A hand-tightened M6 thumb screw locks a blackened steel bar in its aluminium guide. The screw comes from above through a threaded hole 21 mm long, with a core of 5 mm, that ends 0.1 mm above the bar. Turned directly on the bar, the screw's tip would scar it, and the bar has to slide past that spot again afterwards.

Provide what goes between them. It is dropped in through the threaded hole. Expect 1 N m at the screw, about 830 N of thrust. One per machine, 300 machines a year.

The part has to stand still on the bar while the screw turns on top of it, and it should be softer than the bar so that any marks stay in the pad. Brass sees to the second. The chamfer on the upper edge sees to the first: the screw rubs at a mean radius of 2/3 × 2.1 = 1.4 mm, the bar holds at 2/3 × 2.4 = 1.6 mm, so with equal friction on both faces the pad stays put. It goes in with the chamfer up.

It is a plain disc, turned and parted off the bar. At 4.8 mm across it drops through the 5 mm core of the thread. At 4 mm long it stands almost wholly inside the hole, so it can't slip out sideways when the bar moves.

The upper edge has a 0.3 mm chamfer, which leaves a face 4.2 mm across under the screw. There the pressure is 830 N / 13.9 mm² = 60 MPa, which brass carries without spreading and jamming in the thread.

The model, in build123d:

```python
"""Lock pad."""

from build123d import *

LOCK_PAD = (4.8, 4)


def stepped(*steps):
    """(radius, z) along a turned face, from (diameter, from, to, chamfer at from, chamfer at to); a bore's chamfers are negative."""
    points = []
    for d, z0, z1, *ends in steps:
        c0, c1 = ends or (0, 0)
        points += [(d / 2 - c0, z0), (d / 2, z0 + abs(c0))] if c0 else [(d / 2, z0)]
        points += [(d / 2, z1 - abs(c1)), (d / 2 - c1, z1)] if c1 else [(d / 2, z1)]
    return [p for p, q in zip(points, [None] + points) if p != q]


def turned(outside, inside=None):
    """The half section of a turned piece."""
    with BuildSketch(Plane.XZ) as half:
        Polygon(*outside, *(inside or [(0, outside[0][1]), (0, outside[-1][1])])[::-1], align=None)
    return half.sketch


with BuildPart() as pad:
    revolve(turned(stepped((LOCK_PAD[0], 0, LOCK_PAD[1], 0, 0.3))), Axis.Z)

result = pad.part
```
